- Runner on which a small ROV stands, one on each side; it also houses the trim ballast.
- Two PVC legs, 32 mm pipe, are cemented on, 37 degrees inboard of its top, 72 mm ahead of the runner's middle and 98 mm behind it. Their ends are coped for a 42 mm tube.
- Inside, steel slugs of 34 mm diameter slide along an M6 rod, 512 mm long, that reaches 6 mm beyond the runner at each end.
- A cap screws on each end of the rod. Its spigot is 36.3 mm across and 10 long, with a 33 x 2 O-ring that must grip.
- It has to fill with water when launched and drain when lifted out.
- Worst load: 660 N when set down, spread along one runner.
- 24 a year.

PVC pipe, 42 x 3 mm, does nearly the whole job: it fits the legs' copes, takes the same cement, and its 36 mm bore lets the 34 mm slugs slide. It is sawn and faced to 500 mm.

Pipe bores vary too much for an O-ring to grip reliably, so each end is bored to 36.5 mm for 11 mm, a little deeper than the cap's spigot, with a chamfer that leads the ring in.

Two 6 mm holes, 205 mm either side of the middle, go through both walls. Air leaves at the top while water enters below, and the tube drains the same way. They lie beyond the legs, where bending is small.

With 660 N spread along it, the longer overhang of 178 mm bends the tube with 21 N m at the leg, or 6 MPa. If the whole load fell on the very nose it would be 35 MPa, which is close to the material's limit. I accept that for a rare knock.

The part in build123d (millimetres):

```python
"""Skid tube."""

from build123d import *

LEAD_IN = 0.4
TUBE_D, TUBE_WALL = 42, 3
TUBE_ID = TUBE_D - 2 * TUBE_WALL
TUBE_BORED = 36.5  # round the caps' spigots, clear of the pipe's tolerance
SKID_L = 500
FLOOD_X = 205
FLOOD_D = 6
SKID_CAP_SPIGOT = 10
UP, DOWN = (Align.CENTER, Align.CENTER, Align.MIN), (Align.CENTER, Align.CENTER, Align.MAX)
CUT = Mode.SUBTRACT


def drilled(d, depth):
    with Locations((0, 0, -depth)):
        Cylinder(d / 2, depth + 0.5, align=UP, mode=CUT)


def led_in(d, depth, mouth=0):
    """A bore that takes another piece, with a chamfer where it opens, so far down."""
    drilled(d, depth)
    with Locations((0, 0, -mouth)):
        Cone(d / 2, d / 2 + LEAD_IN, LEAD_IN, align=DOWN, mode=CUT)


with BuildPart() as skid:
    with BuildSketch(Plane.YZ):
        Circle(TUBE_D / 2)
        Circle(TUBE_ID / 2, mode=CUT)
    extrude(amount=SKID_L / 2, both=True)
    with Locations(*[Rot(0, e * 90, 0) * Pos(0, 0, SKID_L / 2) for e in (-1, 1)]):
        led_in(TUBE_BORED, SKID_CAP_SPIGOT + 1)
    with Locations((-FLOOD_X, 0, 0), (FLOOD_X, 0, 0)):
        Hole(FLOOD_D / 2)  # the skid floods and drains

result = skid.part
```
